A robot car squirts water, and this vessel stands on its deck and holds the supply. Datum: its centre on the deck's top, mm.
- At least 0.12 l with the pump inside.
- Pump: 24 mm cylinder lying on the floor along x, from −30 to 14, its inlet reaching 19. A clamp holds it with two 2.9 mm tapping screws at (−12, ±17), its feet 15 above the deck.
- Deck: acrylic sheet, nominally 3 mm thick (2.7 to 3.3), 3.4 mm holes at (0, ±17.5), with cables about 5 mm below.
- A strap over the lid at x = −11 goes down through the deck; its runs are 54 apart along y.
- A soft lid presses into the open top.
- The tank stays on the deck and is filled through a plug in this lid, many times a week. It must not leak.
- Room: tyres at x ±51; 60 high.
- Straight-opening mould, no slides. 1,000 a year.

Frequent filling and standing water suit polypropylene, which is tough and takes up almost no water. A box with an open top comes out of a straight-opening mould.

The base is 73 × 50 mm and the height 54. With 1° of draft the rim grows to 51.9 mm along y, inside the strap's 54. The 1.5 mm walls enclose about 0.175 l. Pump and hose take about 0.025, so 0.15 l remain.

Two bosses rise from the floor for the pump's clamp. Their screw holes are blind and end 2.5 mm above the underside, so no screw opens a leak. They taper from 2.3 to 2.05 mm for the 2.9 mm tapping screws.

Below, two 3 mm pegs drop into the deck and stop the tank from sliding, and the strap only has to hold it down. The pegs are 2.8 mm long, 0.2 less than the deck's nominal thickness. In the thinnest sheet, 2.7 mm, they stand out by 0.1, still well clear of the cables about 5 mm below. Off the deck the tank rocks on them by about 5°, so it is filled in its place.

The model, in FreeCAD:

```python
"""Tank."""

import math

import FreeCAD as App
import Part
from FreeCAD import Vector

TANK_W = 73
TANK_L = 50
TANK_H = 54
TANK_R = 10
TANK_WALL = 1.5
TANK_PEGS, PEG_D, PEG_L = [(0, -17.5), (0, 17.5)], 3, 2.8
SADDLE_X = -12
SADDLE_SCREWS = 34
SADDLE_Z = 15
BOSS_D = 6.2
DRAFT, ROOT_R = 1, 0.6  # mouldings


def row(count, pitch):
    return [(k - (count - 1) / 2) * pitch for k in range(count)]


def cone(d0, d1, z0, z1, at=(0, 0)):
    return Part.makeCone(d0 / 2, d1 / 2, z1 - z0, Vector(*at, z0))


def lean(height):
    """What a moulded wall gains over this height."""
    return height * math.tan(math.radians(DRAFT))


def edges_at(shape, z):
    """The edges that lie level at this height."""
    return [e for e in shape.Edges if abs(e.BoundBox.ZMin - z) + abs(e.BoundBox.ZMax - z) < 0.01]


def rounded(w, l, r, z=0):
    x, y = w / 2, l / 2
    up = Vector(0, 0, 1)
    return Part.Wire([
        Part.makeLine(Vector(x, r - y, z), Vector(x, y - r, z)),
        Part.makeCircle(r, Vector(x - r, y - r, z), up, 0, 90),
        Part.makeLine(Vector(x - r, y, z), Vector(r - x, y, z)),
        Part.makeCircle(r, Vector(r - x, y - r, z), up, 90, 180),
        Part.makeLine(Vector(-x, y - r, z), Vector(-x, r - y, z)),
        Part.makeCircle(r, Vector(r - x, r - y, z), up, 180, 270),
        Part.makeLine(Vector(r - x, -y, z), Vector(x - r, -y, z)),
        Part.makeCircle(r, Vector(x - r, r - y, z), up, 270, 360),
    ])


def drafted(w, l, r, height, z=0):
    """A rounded block whose walls lean outwards on the way up."""
    gain = lean(height)
    top = rounded(w + 2 * gain, l + 2 * gain, r + gain, z + height)
    return Part.makeLoft([rounded(w, l, r, z), top], True, True)


SADDLE_BOSSES = [(SADDLE_X, y) for y in row(2, SADDLE_SCREWS)]

tank = drafted(TANK_W, TANK_L, TANK_R, TANK_H)
tank = tank.cut(drafted(TANK_W - 2 * TANK_WALL, TANK_L - 2 * TANK_WALL, TANK_R - TANK_WALL, TANK_H, TANK_WALL))
# blind bosses for the saddle's screws
tank = tank.fuse([cone(BOSS_D + 2 * lean(SADDLE_Z), BOSS_D, TANK_WALL, SADDLE_Z, at) for at in SADDLE_BOSSES]).removeSplitter()
tank = tank.makeFillet(ROOT_R, edges_at(tank, TANK_WALL))
tank = tank.makeFillet(ROOT_R + TANK_WALL, edges_at(tank, 0))
tank = tank.cut([cone(2.05, 2.3, SADDLE_Z - 12.5, SADDLE_Z, at) for at in SADDLE_BOSSES])
tank = tank.fuse([cone(PEG_D - 2 * lean(PEG_L), PEG_D, -PEG_L, 0, at) for at in TANK_PEGS]).removeSplitter()
tank = tank.makeChamfer(0.5, edges_at(tank, -PEG_L))

result = tank
Part.show(result)
```
